The cap closes the top of a pool cleaner's hollow handle, carries the on/off slider and anchors the recovery cord; 20,000 a year. y runs back from the head's axis, z up from the pool floor.

The handle's trough is open on top from y = 10 backwards and narrows downwards, from 27.7 mm wide at z = 300 to 26.7 mm at z = 250. It offers a 2.3 mm blind hole from above at y = 16, z = 292, and a 3.3 mm hole, reached from below, at y = 133, z = 246.

The slider is 15 × 14 mm and moves from y = 46 to 38 with its sole at z = 303.5. Its 5.1 mm stem goes through the cap to a carrier 2.8 mm under the sole, with a spring washer that works at 0.8 mm.

A 3.5 mm cord loops through at y = 124 and may lift the whole flooded machine: 140 N upward. The cap sits in full sun and is gripped by hand.

The cord sets the structure. Pulling at y = 124 between screws at 16 and 133, it loads the rear screw with 140 × 108 / 117 = 129 N. So the rear screw comes up from below into a full boss, where no pocket weakens the skin. The front one goes in from above through a 6.6 mm pocket.

The cord enters by two 4 mm holes, 12 mm apart, and passes under a rib, about 2 mm thick there, that runs from y = 60 back to the rear boss. The rib takes the pull, and the 2 mm skin only spreads it.

The slider's recess has a floor 2 mm thick, which leaves the washer its 0.8 mm. A slot with 8 mm of travel guides the stem, and the recess ends stop the slider.

The cap's foot is 27.2 mm wide in front and 26.5 mm at the rear screw, where the trough leaves it only 0.1 mm a side. Its long edges are rounded for the hand. ASA stands the sun, and the shape draws without slides. For that the rear boss keeps its taper, from 6.1 mm at its tip, right up into the skin: with an upper part 0.3 mm thinner it would be 6.35 mm thick below z = 255.5 and 6.05 mm above, and 0.15 mm a side would hook the mould's core.

The model, in CadQuery:

```python
"""Handle cap."""

import math
import cadquery as cq

SKIN = 2.4
CAP_X, CAP_Y = 13.4, 10
CAP_SCREWS, CAP_POCKET = [(16, 292), (133, 246)], 6.6  # y and height
CAP_RIB = (60, 131.7)
EYE_X = 6
EYE_Y = 124
SLIDER_Y, SLIDER_Z, SLIDER_TRAVEL = 46, 303.5, 8
SLIDER_W, SLIDER_L = 15, 14
CORD_D = 3.5
PILOT = {2.2: 1.75, 2.9: 2.3, 3.5: 2.8}
CLEAR = {2.2: 2.6, 2.9: 3.3, 3.5: 4}
BOSS = {2.2: 5, 2.9: 6.5, 3.5: 7.5}
SIDES = (-1, 1)


def tan(degrees):
    return math.tan(math.radians(degrees))


def post(x, y, root, tip, d, draft=0.75):
    """A round boss or cored hole from root to tip; d at the tip, wider towards the root."""
    length = abs(tip - root)
    return cq.Workplane(obj=cq.Solid.makeCone(
        d / 2 + length * tan(draft), d / 2, length, cq.Vector(x, y, root), cq.Vector(0, 0, tip - root)))


def hole(x, y, start, end, d):
    return cq.Workplane("XY", origin=(x, y, start)).circle(d / 2).extrude(end - start)


def cored(x, y, mouth, end, d):
    """A hole left by a mould's tapered pin; d half-way down."""
    return post(x, y, mouth, end, d - abs(end - mouth) * tan(0.55), 0.55)


def pad(x, y, size, root, tip, radius=0, draft=1):
    """A drafted rectangular rib, block or pocket; size at its root."""
    sketch = cq.Sketch().rect(*size)
    if radius:
        sketch = sketch.vertices().fillet(radius)
    return cq.Workplane("XY", origin=(x, y, root)).placeSketch(sketch).extrude(tip - root, taper=draft)


CAP_LINE = [(CAP_Y - 1, 290), (15, 301), (24, 306), (44, 308), (62, 305.5), (76, 299.5), (98, 288.5), (117, 275.5), (131, 263), (140, 247)]


def cap_form(inset):
    top = [(y + inset * (1 if k == 0 else -0.7 if k > 5 else 0.5 if k == 1 else 0),
            z - inset * (0.4 if k == 0 else 0.8 if k > 5 else 1)) for k, (y, z) in enumerate(CAP_LINE)]
    form = (
        cq.Workplane("YZ")
        .spline(top)
        .lineTo(top[-1][0] - 8, 240 - inset)
        .lineTo(top[0][0] + 14, 240 - inset)
        .lineTo(top[0][0] + 8, top[0][1] - 5)
        .close()
        .extrude(16, both=True)
    )
    for s in SIDES:
        side = cq.Plane(origin=(s * (CAP_X - inset), 40, 296), normal=(s, tan(0.4), tan(0.6)))
        form = form.cut(cq.Workplane(side).rect(400, 400).extrude(30))
    if not inset:
        form = form.edges().filter(lambda e: e.Length() > 140).fillet(2.5)
    return form


CAP_FOOT = [(0, 293), (12, 293), (40, 297), (62, 294), (80, 289), (98, 280.5), (117, 267.5), (127, 259), (133, 249), (145, 249)]
RECESS_AT, RECESS = (0, SLIDER_Y - SLIDER_TRAVEL / 2), (SLIDER_W + 0.8, SLIDER_L + SLIDER_TRAVEL + 0.2)

recess, size = RECESS_AT, RECESS
(y0, z0), (y1, z1) = CAP_SCREWS
room = (
    cap_form(2)
    .cut(pad(*recess, (size[0] + 4, size[1] + 4), 312, SLIDER_Z - 2, 2))
    .cut(post(0, y0, 306, z0, CAP_POCKET + 3))
    .cut(post(0, y1, 270, z1, BOSS[2.9] - 0.4))  # in one taper with the boss's lower end
    .cut(pad(0, sum(CAP_RIB) / 2, (2.9, CAP_RIB[1] - CAP_RIB[0]), 306, z1, draft=0.6))  # rib that carries the cord's pull
)
foot = cq.Workplane("YZ").polyline([*CAP_FOOT, (145, 230), (0, 230)]).close().extrude(20, both=True)
cap = (
    cap_form(0)
    .cut(foot)
    .cut(room)
    .union(post(0, y0, z0 + SKIN + 0.5, z0, CAP_POCKET + 0.6))
    .cut(post(0, y0, 310, z0 + SKIN, CAP_POCKET))
    .cut(hole(0, y0, z0, z0 + SKIN, CLEAR[2.9]))
    .union(post(0, y1, z1 + 9.5, z1, BOSS[2.9] - 0.4))
    .cut(cored(0, y1, z1, z1 + 9, PILOT[2.9]))
    .cut(pad(*recess, (size[0] + 0.2, size[1] + 0.2), 310, SLIDER_Z, 1.5))
    .cut(cq.Workplane("XY", origin=(*recess, SLIDER_Z)).slot2D(SLIDER_TRAVEL + 5.6, 5.6, 90).extrude(-3))
)
for s in SIDES:
    cap = cap.cut(hole(s * EYE_X, EYE_Y, 280, 255, CORD_D + 0.5))  # the cord's eye

result = cap
```
